Three poles and a spring drive, about 90 kg together (estimate), are built on one frame and lifted by slings into an indoor switchgear cubicle as a finished circuit breaker, 600 a year. In mm, with X right from the poles' feet, Y back from the drive's rear face and Z up from two bearers, the feet take M8 bolts 22 either side of Y225/455/685 at Z195/545, the poles' middles lie at X137 and their undersides at Z21; the drive takes M8 bolts at X19 Y0 Z175/570 and X97/187 Y20 Z0, and the bearers M6 at X57/187 Y135/570. The drive's link crosses Y0 at X17–23, Z92–124, and drives the poles' cranks forward or back with up to 60 J / 0.064 m = 0.9 kN on average; link pins with 14 mm heads go in from the left at Y237/467/697 Z127.

The frame is one folded sheet: an upright web behind the poles' feet and a base under the poles. The link pulls along the web, the way a sheet is stiffest. I use 3.04 mm galvanised DX51D, laser cut and folded.

The poles hang 137 mm off the web. Even if they made up all 90 kg, 883 N × 0.137 m over 0.35 m between bolt rows pulls 346 N on six upper bolts, 58 N each. The base is 215 mm wide, so the poles' weight falls between the bearer bolts at X57 and X187 and the frame does not tip sideways.

The front flange is 40 mm for the drive's bolts, and is cut away up to Z145 to let the link through. Flanges of 22 mm at the top and 30 mm at the rear stiffen the web. Holes of 18 mm pass the pins' 14 mm heads, and two of 30 mm near the top take the slings. These two alone don't give a safe lift: the breaker's centre of mass lies some 120 mm to their right and 210 mm below them (estimate), so on them it swings over by atan(120 / 210) = 30°. I therefore ask the designer of the drive's rear plate for a third 30 mm hole at X250 Z690, for a sling that holds the right side level; without it the breaker must not be lifted. The centre of mass, at about X120 Y225 (estimate), then lies inside the triangle of the three holes, which at X120 reaches from Y70 to Y296. Shackles go in all three, as the sheet's edge would cut a textile sling; they have 25 mm pins and 36 mm jaws, to reach round the top folds of 22 mm on the frame and 30 mm on the drive's plate.

The model, in build123d:

```python
"""Breaker frame, drawn at its place in the cubicle: the brief's X0 Y0 Z0 lies at x 413.04, y 25, z 95."""

import math
from build123d import *

PLATE = 3.04
CLEAR = {3: 3.4, 4: 4.5, 5: 5.5, 6: 6.6, 8: 9, 10: 11, 12: 13.5}
PHASE_PITCH, PHASE_MID = 230, 480
PHASES = [PHASE_MID + k * PHASE_PITCH for k in (-1, 0, 1)]
FRAME_X, FRAME_Z, FRAME_END_Y = 410, (95, 690), 800
FOOT_ZS = (290, 640)
FOOT_BOLT_Y = 22
POLE_SHAFT = (-20, 190)
OUTER_CRANK_R = 45
POLE_SWING = 90
BEARER_YS = (160, 595)
BEARER_BOLT_XS = (470, 600)
WAYS = {"+x": Vector(1, 0, 0), "-x": Vector(-1, 0, 0), "+y": Vector(0, 1, 0), "-y": Vector(0, -1, 0), "+z": Vector(0, 0, 1), "-z": Vector(0, 0, -1)}
CUT = Mode.SUBTRACT


def facing(point, way):
    """The plane at point whose normal is way; its x lies along x, or along y if way does."""
    return Plane(origin=point, x_dir=(0, 1, 0) if way[1] == "x" else (1, 0, 0), z_dir=WAYS[way])


def at(point, way="+z", turn=0):
    return facing(point, way).location * Rot(0, 0, turn)


def polar(r, angle, about=(0, 0)):
    return (about[0] + r * math.cos(math.radians(angle)), about[1] + r * math.sin(math.radians(angle)))


def middle(span):
    return (span[0] + span[1]) / 2


def size(span):
    return span[1] - span[0]


def about(centre, width):
    return (centre - width / 2, centre + width / 2)


def block(xs, ys, zs, mode=Mode.ADD):
    with Locations((middle(xs), middle(ys), middle(zs))):
        Box(abs(size(xs)), abs(size(ys)), abs(size(zs)), mode=mode)


def holes(points, axis, d, reach=4):
    """Holes along x, y or z that reach to both sides of the points."""
    with Locations(*[at(p, "+" + axis) for p in points]):
        Hole(d / 2, reach)


def pad(plane, sketch, start, end, mode=Mode.ADD):
    extrude(plane.offset(start) * sketch, amount=end - start, dir=plane.z_dir, mode=mode)


def bent(points, t, r=None):
    """Section of a bent strip: the points run along one face, and the metal lies to their left."""
    r, line = r or t, [Vector(p) for p in points]
    ways = [(b - a).normalized() for a, b in zip(line, line[1:])]
    lefts = [Vector(-w.Y, w.X) for w in ways]
    other = [p + (a + b) * (t / (1 + a.dot(b))) for p, a, b in zip(line, lefts[:1] + lefts, lefts + lefts[-1:])]
    with BuildSketch() as section:
        Polygon(*line, *other[::-1], align=None)
        for k in range(1, len(line) - 1):
            inner, outer = (other[k], line[k]) if ways[k - 1].cross(ways[k]).Z > 0 else (line[k], other[k])
            fillet(section.vertices().sort_by_distance(inner)[0], r)
            fillet(section.vertices().sort_by_distance(outer)[0], r + t)
    return section.sketch


def tray(side, level, first, second, t, flanges):
    """A sheet whose outer face looks toward side at level, and spans the two other axes in x, y, z order.
    flanges: for an edge, the outside height of its flange (negative: folded outward), or (height, return lip). Inner radius t."""
    inward, spans = -WAYS[side], dict(zip([a for a in "xyz" if a != side[1]], (first, second)))
    flat = {a: (lo + 2 * t * ("-" + a in flanges), hi - 2 * t * ("+" + a in flanges)) for a, (lo, hi) in spans.items()}
    flat[side[1]] = (level, level + t * sum(inward))
    block(flat["x"], flat["y"], flat["z"])
    for edge, flange in flanges.items():
        height, lip = flange if isinstance(flange, tuple) else (flange, 0)
        along = next(a for a in spans if a != edge[1])
        corner = {side[1]: flat[side[1]][height < 0], edge[1]: spans[edge[1]][edge[0] == "+"], along: middle(flat[along])}
        plane = Plane(origin=[corner[a] for a in "xyz"], x_dir=WAYS[edge], z_dir=WAYS[edge].cross(inward * height))
        points = [(-3 * t, 0), (0, 0), (0, abs(height))] + [(-lip, abs(height))] * bool(lip)
        pad(plane, bent(points, t), *about(0, size(flat[along])))


OUTER_PIN = polar(OUTER_CRANK_R, 90 - POLE_SWING / 2, POLE_SHAFT)
BACK_Y = 25  # the frame's front, where the drive is bolted on
BACK_BOLTS = [(FRAME_X + 22, z) for z in (270, 665)]
BASE_BOLTS = [(x, BACK_Y + 20) for x in (510, 600)]

with BuildPart() as frame:
    tray("-x", FRAME_X, (BACK_Y, FRAME_END_Y), FRAME_Z, PLATE, {"-z": 215, "+z": 22, "-y": 40, "+y": 30})
    block((FRAME_X, FRAME_X + 40), (BACK_Y, BACK_Y + 2 * PLATE), (FRAME_Z[0], 240), CUT)  # passes the drive link
    holes([(FRAME_X, y + s * FOOT_BOLT_Y, z) for y in PHASES for z in FOOT_ZS for s in (-1, 1)], "x", CLEAR[8])
    holes([(FRAME_X, y + OUTER_PIN[0], OUTER_PIN[1]) for y in PHASES], "x", 18)  # the link pins go in here
    holes([(FRAME_X, y, FRAME_Z[1] - 45) for y in BEARER_YS], "x", 30)  # for two slings' shackles; the third sling holds the drive's rear plate
    holes([(x, BACK_Y, z) for x, z in BACK_BOLTS], "y", CLEAR[8])
    holes([(x, y, FRAME_Z[0]) for x, y in BASE_BOLTS], "z", CLEAR[8])
    holes([(x, y, FRAME_Z[0]) for x in BEARER_BOLT_XS for y in BEARER_YS], "z", CLEAR[6])

result = frame.part
```
